A packing robot's end stop has a loose steel pin, 24 mm thick, that stands upright in a slot. A lug that comes round from either side tips it up to 30°, can stay there while the robot stands still, and goes back the way it came. The pin must then stand up again by itself, ready for the lug from either side. The slot is 53 long and 28 wide with round ends, and the pin stands in its middle. The pin tips along the slot on a 10 mm axle, whose top lies 17 below the slot's rim; the part has this space round the pin. There is oil, dust and wash water about. Make 300 a year.

The pin needs a soft spring on both sides, in a space that is already there. A ring of rubber that fills the slot round the pin does that with one piece and no fastening.

It is cut from 5 mm NBR sheet, which stands oil. The outline is 0.4 larger than the slot all round and the hole is 23.4, so the ring grips both slot and pin and stays in place while the pin is upright. Under the ring's ends the slot is open, and the leaning pin pushes them down as well as outward. At 30° they hold only if the friction on both faces is at least 0.27 (tan 15°), and oil may bring it below that. Whether they slip has to be tested with oiled parts.

It lies directly on the axle. So close to the pivot the pin moves little: at 30° it presses into the 14.6 mm of rubber at the slot's end by about 4.7 at the ring's lower edge and 7.6 at its upper edge. That is a third to a half of its length, which rubber can take for short moments. Held so for hours, it takes a set and leaves the pin leaning. The lug can stay there that long, so the ring as drawn misses this need. Stainless steel springs, which take no such set, must replace it, one on each side of the pin; how they are held in the slot is still to be drawn. Until then the robot must not be parked with the lug against the pin. Set higher, the same ring would be crushed further. Whether it still rights the pin after years of use has to be tested.

CAD program (OpenSCAD, mm):

```openscad
// Stop rubber. The pin's middle is at x = 228, y = 0; the slot runs along y, and z = 0 is the ring's underside, on top of the axle.

$fn = 96;
eps = 0.01;

STOP_R = 228;

STOP_D = 24;
STOP_TOP = 30;
STOP_TILT = 30;
STOP_AXLE_AT = 8;

slot_half = (STOP_TOP - STOP_AXLE_AT) * tan(STOP_TILT) + STOP_D / 2 / cos(STOP_TILT);
slot_r = 14;
oversize = 0.4;
hole_d = STOP_D - 0.6;
thickness = 5;

module stop_oval(half, r) {
    hull()
        for (side = [-1, 1])
            translate([STOP_R, side * (half - r)])
                circle(r);
}

difference() {
    linear_extrude(thickness)
        stop_oval(slot_half + oversize, slot_r + oversize);
    translate([STOP_R, 0, -eps])
        cylinder(d = hole_d, h = thickness + 2 * eps);
}
```
